A battery of 96 cells lies in an aluminium tube of 109 mm bore radius. It needs an end plate at each end, both alike, ten a year. Datum: tube axis; y sideways, z up, in mm.

- Four M5 rods clamp the pack, at (±58.8, -40.6) and (±47, 66).
- Live cell ends face the plate in seven rows, z -81.2 to 40.6. A failed cell's hot gas must escape upward; the cell holders end at z 54, but for ears 18 wide round the upper rods, which rise to z 75.
- Sleeved terminals stand at y ±23.7, from z 55 up. Their cables must be tied down here.
- A measuring wire passes at (0, -20.3).
- Outside, at the front end only, M3 screws hold a circuit board at (±55.5, 45.5) and (±55.5, -55.5), a leak sensor at (±11.5, -97) and a connector at (78, 33.5) and (78, -13.5). They reach at most 6.4 mm into the plate.
- No more than 15 thick.

The plate touches live metal on one side and carries electronics on the other, so it has to insulate and must not feed a fire: flame-retardant polycarbonate. At ten a year it is milled from plate.

It is a disc of 108.5 mm radius, 0.5 mm clear of the tube, cut off at z 80. That is well above the terminals, so they stay screened from the aluminium, and cables can pass over the top.

Gas is the main shape. Channels 16 mm wide and 4 mm deep run behind the cell rows and meet one up the middle, which ends above the holders, where the gas is free. In 12 mm of thickness that leaves 8 mm behind them, and M3 threads through the plate still hold. The screws' 6.4 mm ends 1.6 mm short of the channels; longer ones could touch live metal.

Six of the M3 holes and the measuring wire's hole open into the channels. The rear end carries nothing whose screws would fill them, and through open holes hot gas could blow out backward. So six M3 x 6 screws close them there. They end 2 mm short of the channels, and go in before the plate is put on its rods. Neutral-curing silicone closes the wire's hole at both ends of the pack, once the wire is through. Blind holes would need a thicker plate: 6.4 mm of thread, 1 mm for the tap's lead and 0.75 mm for the drill's point make 8.15 mm, and only 8 mm are there.

Two seats, 0.5 mm deep, take the terminals' sleeves. Pairs of 3 mm holes beside them pass the cable ties, and one more lets the measuring wire through. The rod holes are 5.2 mm, close enough for the rods to centre the pack.

The model, in build123d:

```python
"""Pack end."""

from collections import namedtuple
from functools import cache
from math import hypot
from build123d import *

WET_THREAD = 11.11
CELL_PITCH, ROW_PITCH, FIRST_ROW, FIRST_CELL = 23.4, 20.3, -81.2, 12
PACK_R = 108.5
PACK_TOP = 80
HOLDER_EAR = 18
END_T = 12
TIE_RODS = [(s * y, z) for s in (-1, 1) for y, z in ((FIRST_CELL + 2 * CELL_PITCH, FIRST_ROW + 2 * ROW_PITCH), (47, 66))]
TIE_HOLE = 5.2
FLUE_W, FLUE_DEEP, FLUE_TOP = 16, 4, 62           # flues behind the cells' ends lead the gas up and out over the pack
SLEEVE_Z = 55
SLEEVE_WALL = 0.5
Tab = namedtuple("Tab", "y width lead")
TERMINAL_TAB = Tab(FIRST_CELL + CELL_PITCH / 2, 14, 4)
CABLE_TIE_Z = 69
CABLE_TIE_SPAN = 20
LEAD_HOLE = 3
GUARD_BOARD = (110, 120)
BOARD_EDGE, LEAK_Z, LEAK_HOLE, GUARD_Z = 4.5, -97, 11.5, -5
SUB_SCREW = 23.5
NOSE_SOCKET = (78, 10, 90)
PITCH = {2.5: 0.45, 3: 0.5, 4: 0.7, 5: 0.8, 6: 1, 8: 1.25, 10: 1.5, WET_THREAD: 1.27, 16: 1.5}
FORE = (-1, 0, 0)
AFT = (1, 0, 0)


def spot(point, out):
    """The place of a screw, or of its hole: z points out of the work."""
    return Plane(point, x_dir=(0, 1, 0) if abs(out[0]) > 0.5 else (1, 0, 0), z_dir=out).location


def socket_spot(x, y, z, turn, out=AFT):
    return spot((x, y, z), out) * Rot(0, 0, turn)


def socket_screws(sockets, rise=0):
    return [place * Pos(s * SUB_SCREW, 0, rise) for place in sockets for s in (-1, 1)]


def corners(size, centre=(0, 0), edge=BOARD_EDGE):
    return [(centre[0] + u * (size[0] / 2 - edge), centre[1] + v * (size[1] / 2 - edge)) for u in (-1, 1) for v in (-1, 1)]


def outline(path, plane=Plane.XY):
    """The face inside a closed path."""
    with BuildSketch(plane) as sketch:
        with BuildLine():
            for a, b in zip(path, path[1:] + path[:1]):
                if hypot(a[0] - b[0], a[1] - b[1]) > 1e-6:
                    RadiusArc(a[:2], b[:2], b[2]) if len(b) > 2 else Line(a[:2], b[:2])
        make_face()
    return sketch.sketch


def slots(runs, width, plane=Plane.XY):
    """Round-ended slots, each between two points."""
    with BuildSketch(plane) as sketch:
        for a, b in runs:
            SlotCenterPoint(((a[0] + b[0]) / 2, (a[1] + b[1]) / 2), b, width)
    return sketch.sketch


def upright(path, mode=Mode.ADD):
    """Revolves an (r, z) path about Z."""
    revolve(outline(path, Plane.XZ), Axis.Z, mode=mode)


Bore = namedtuple("Bore", "place d depth tap tap_depth sink ream", defaults=(0, 0, 0, 0))


def tapped(places, size, depth, through=0):
    """Tapped holes, drilled two pitches deeper than their thread."""
    return [Bore(p, round(size - PITCH[size] + 0.001, 1), through or depth + 2 * PITCH[size], size, depth) for p in places]


@cache
def drill_shape(d, depth, tap, tap_depth, sink, ream):
    r, mouth = (ream or d) / 2, max(tap, sink, ream, d) / 2
    steps = [(mouth, -tap_depth), (r, -tap_depth)] if tap else [(mouth, 0), (r, r - mouth)] if sink else []
    with BuildPart() as shape:
        upright([(0, 1), (mouth, 1), *steps, (r, -depth), (d / 2, -depth), (0, -depth - 0.3 * d)])
    return shape.part


def drill(bores):
    add([b.place * drill_shape(*b[1:]) for b in bores], mode=Mode.SUBTRACT)


def site(row, k):
    """(y, z) of a place for a cell on the side of positive y."""
    return FIRST_CELL + CELL_PITCH * (k + row % 2 / 2), FIRST_ROW + ROW_PITCH * row


def both_sides(*runs):
    return [[(s * y, z) for y, z in run] for run in runs for s in (-1, 1)]


def sleeve_seats(tab):
    return both_sides([(tab.y, SLEEVE_Z), (tab.y, PACK_TOP)])


LOWER_TAP = (0, site(3, 0)[1])
FLUES = [*([(-y, z), (y, z)] for y, z in (site(row, k) for row, k in enumerate((1, 2, 1, 3, 3, 3, 3)))),  # along the rows, round the tie rods, and up the middle
         *both_sides([site(2, 3), site(3, 3)]), [(0, FIRST_ROW), (0, FLUE_TOP)]]
GUARD_HOLES = [(v, GUARD_Z + u) for u, v in corners(GUARD_BOARD)]
LEAK_HOLES = [(y, LEAK_Z) for y in (-LEAK_HOLE, LEAK_HOLE)]
LEAD_HOLES = [LOWER_TAP, *((s * TERMINAL_TAB.y + u * CABLE_TIE_SPAN / 2, CABLE_TIE_Z) for s in (-1, 1) for u in (-1, 1))]
# Six of these and LOWER_TAP open into the flues: M3 x 6 screws close the six at the rear end, silicone the wire's hole at both ends.
PACK_END_HOLES = tapped([*(spot((0, y, z), FORE) for y, z in GUARD_HOLES + LEAK_HOLES), *socket_screws([socket_spot(0, *NOSE_SOCKET, FORE)])], 3, END_T + 1.1)


def pack_face(top):
    """A plate of the pack, cut off at top."""
    with BuildSketch() as face:
        Circle(PACK_R)
        with Locations((0, top)):
            Rectangle(2 * PACK_R, PACK_R, align=(Align.CENTER, Align.MIN), mode=Mode.SUBTRACT)
        if top < PACK_TOP:
            add(slots([((y, 0), (y, z)) for y, z in TIE_RODS[1::2]], HOLDER_EAR))
            fillet(face.vertices().filter_by_position(Axis.Y, top - 1, top + 1), 5)
        with Locations(*TIE_RODS):
            Circle(TIE_HOLE / 2, mode=Mode.SUBTRACT)
    return face.sketch


def sink_flues(x, inward, tab):
    """The flues, and seats for two tabs' sleeves, in the face at x."""
    for runs, deep in ((FLUES, FLUE_DEEP), (sleeve_seats(tab), SLEEVE_WALL)):
        extrude(slots(runs, FLUE_W, Plane.YZ.offset(x)), deep, dir=inward, mode=Mode.SUBTRACT)


with BuildPart() as end:
    with BuildSketch(Plane.YZ):
        add(pack_face(PACK_TOP))
        with Locations(*LEAD_HOLES):
            Circle(LEAD_HOLE / 2, mode=Mode.SUBTRACT)
    extrude(amount=END_T)
    sink_flues(END_T, FORE, TERMINAL_TAB)
    drill(PACK_END_HOLES)

result = end.part
```
